Design the seat back of a toy buggy, which must also pin the seat cushion down and, when the toy is rebuilt as a robot, pin the same piece to the head as a face. In both forms it plugs through two plates whose far side is 10 mm from the near one: either two plates of 5 mm, or 5 mm and 3 mm with a 2 mm gap between. Each plate has a slot 19.2 mm long and 3.2 mm wide. A child of six should push it in and pull it out by the visible part, with 10 to 20 N and no tools, many times over, and it must not drop out in play. The visible part may be up to 40 mm wide and 25 mm high. 20,000 a year.

The slots suit 3 mm board, and one laser-cut piece of MDF can be both backrest and catch. The backrest is 34 mm wide and about 17 mm high, enough to grip. Its lower edge stops on the near plate.

A tongue 19 mm wide and 13.2 mm long goes through the slots. Barbs catch 10.2 mm down, just behind the second plate. They stand 0.5 mm proud, so each has to give 0.4 mm to pass. Their backs slope at 45 degrees, so a straight pull frees them and nobody has to reach behind. I estimate 15 N, to be tested.

MDF is a poor spring, so the tongue is slit into two side prongs, 2.2 mm wide where they bend and rounded at the root. The slits run on up into the backrest. At its mouth each slit is only 0.7 mm wide, so a prong pinched between fingers closes the gap before it breaks. I estimate 13 MPa in use, of the board's 23.

CAD program (OpenSCAD, mm):

```openscad
// Seat back. Its sprung tongue pins the cushion to the buggy, or the same piece to the robot's head as a face.

$fn = 192;

THIN = 3;
THICK = 5;
FIT = 0.2;  // a slot over each sheet in it, and what a sheet may be over or under its thickness
CORNER = 1;
SEAT_OUTLINE = [[17, 0, 0.5], [16, 3.5, 2], [11.3, 4.8, 1.5], [10, 15, 3], [0, 17, 20]];
TONGUE = 19;
GRIP = 2 * THICK + FIT;  // two plates of 5 mm, or 5 mm, a gap of 2 mm and 3 mm
TONGUE_L = GRIP + 3;
BARB = 0.5;  // its back slopes at 45 degrees, so the tongue pulls out with about 15 N
BARB_CREST = 0.3;
PRONG_SLIT_X = 4.9;
PRONG_SLIT_W = 1.8;
PRONG_SLIT_TOP = 11;
PRONG_W = 2.2;  // slim inside the slots and round at the root, a prong bends with 13 MPa, of the board's 23
PRONG_RELIEF = 1;
PRONG_STOP = 0.7;  // the slit is this narrow at its mouth, so that a pinch cannot break a prong
PRONG_STOP_L = 2;
eps = 0.01;

function unit(v) = v / norm(v);

// The points of an arc of radius r that rounds corner p between its neighbours a and b.
function rounded(a, p, b, r) =
    let (
        u = unit(a - p),
        v = unit(b - p),
        half = acos(u * v) / 2,
        centre = p + unit(u + v) * r / sin(half),
        start = p + u * r / tan(half) - centre,
        from = atan2(start.y, start.x),
        turn = (180 - 2 * half) * sign(cross(v, u)),
        steps = ceil($fn * abs(turn) / 360)
    )
    [for (i = [0:steps]) centre + r * [cos(from + turn * i / steps), sin(from + turn * i / steps)]];

// A flat shape through corners [x, y], or [x, y, radius] where they are rounded.
module outline(corners) {
    n = len(corners);
    xy = [for (corner = corners) [corner.x, corner.y]];
    polygon([
        for (i = [0:n - 1])
            each is_undef(corners[i][2])
                ? [xy[i]]
                : rounded(xy[(i + n - 1) % n], xy[i], xy[(i + 1) % n], corners[i][2])
    ]);
}

// The corners of the outline whose right half is given.
function mirrored(half) = concat(half, [
    for (i = [len(half) - 1:-1:0])
        if (half[i].x != 0) [-half[i].x, half[i].y, half[i][2]]
]);

edge = TONGUE / 2;
near = PRONG_SLIT_X - PRONG_SLIT_W / 2;
far = PRONG_SLIT_X + PRONG_SLIT_W / 2;
tongue = [
    [edge - BARB, -TONGUE_L],
    [edge + BARB, -GRIP - BARB - BARB_CREST],
    [edge + BARB, -GRIP - BARB],
    [edge, -GRIP],
    [edge, 0]
];
slit = [
    [far, -TONGUE_L - eps],
    [far, -GRIP - 1],
    [edge - PRONG_W, 1 - GRIP, CORNER],
    [edge - PRONG_W, -1, 5],
    [far, 2.5, 5],
    [far, PRONG_SLIT_TOP, 0.85],
    [near, PRONG_SLIT_TOP, 0.85],
    [near, -GRIP],
    [far - PRONG_STOP, PRONG_STOP_L - TONGUE_L],
    [far - PRONG_STOP, -TONGUE_L - eps]
];

linear_extrude(THIN)
    difference() {
        outline(mirrored(concat(tongue, SEAT_OUTLINE)));
        for (side = [0, 1])
            mirror([side, 0]) {
                outline(slit);
                translate([edge + PRONG_RELIEF, 0])
                    circle(PRONG_RELIEF);
            }
    }
```
